A crawler's bottom rollers each turn on a shaft that stands still. From the roller's middle, bronze bushes support it between 34 and 96 mm to each side; they are made to suit the shaft, inside a 58 mm bore. Cast collars hold it between 97 and 168 mm, with a 10 mm cross pin at 148 mm. On a kerb one roller may carry a whole track's 130 kN, which enters 60 mm to each side of the middle. The roller holds oil for life, which must not leak out past the shaft through the collars, and mud surrounds it. With sixteen in each product, 1,600 are needed a year.

The kerb decides the diameter. Each side takes 65 kN at a lever of 37 mm to the collar's mouth, or 2.4 kN m. A 45 mm shaft then sees 270 MPa, which heat-treated 42CrMo4 bears well, and the 58 mm bore still leaves a bush wall of 6.5 mm.

It is a plain bar, turned, hardened and ground to 44.92 mm over its whole length, because bushes and collars use the same diameter. Hardness keeps grit from scoring it under the bronze.

Its length is 336 mm, flush with the collars. At 131 mm to each side there is a groove, 41 mm at its root, for an O-ring that stops oil in the collar's bore. The cross holes at 148 mm are slightly under 10 mm, so the pins press in and the shaft can neither turn nor creep. Grooves and holes all lie inside the collars, away from the highest bending. The ends are tapered to enter the O-ring seats and bushes.

The part in FreeCAD (millimetres):

```python
"""Roller shaft."""

import FreeCAD as App
import Part
from FreeCAD import Vector

DOWEL_PRESS = 0.03
ROLLER = dict(shaft=45, bore=58, seal=94, boss=108, chamber=34, end=102, pin=10, dowel=65, pin_z=148, ring_z=131, length=168)
JOURNAL_PLAY = 0.08
GROOVE_DEPTH = 2
GROOVE_W = 3.15


def section(corners):
    """A half section (radius, z) to revolve about z."""
    points = [Vector(x, 0, z) for x, z in corners]
    return Part.Face(Part.makePolygon(points + points[:1]))


wheel = ROLLER

r, end, root, z = (wheel["shaft"] - JOURNAL_PLAY) / 2, wheel["length"], wheel["shaft"] / 2 - GROOVE_DEPTH, wheel["ring_z"]
half = [(r, z - GROOVE_W / 2), (root, z - GROOVE_W / 2), (root, z + GROOVE_W / 2), (r, z + GROOVE_W / 2), (r, end - 3), (r - 1.5, end), (0, end)]
shaft = section([*half, *[(x, -z) for x, z in half[::-1]]]).revolve(Vector(0, 0, 0), Vector(0, 0, 1), 360)
for way in (1, -1):
    hole = Part.makeCylinder(
        (wheel["pin"] - DOWEL_PRESS) / 2,
        2 * wheel["shaft"],
        Vector(0, -wheel["shaft"], way * wheel["pin_z"]),
        Vector(0, 1, 0),
    )
    shaft = shaft.cut(hole)

result = shaft
Part.show(result)
```
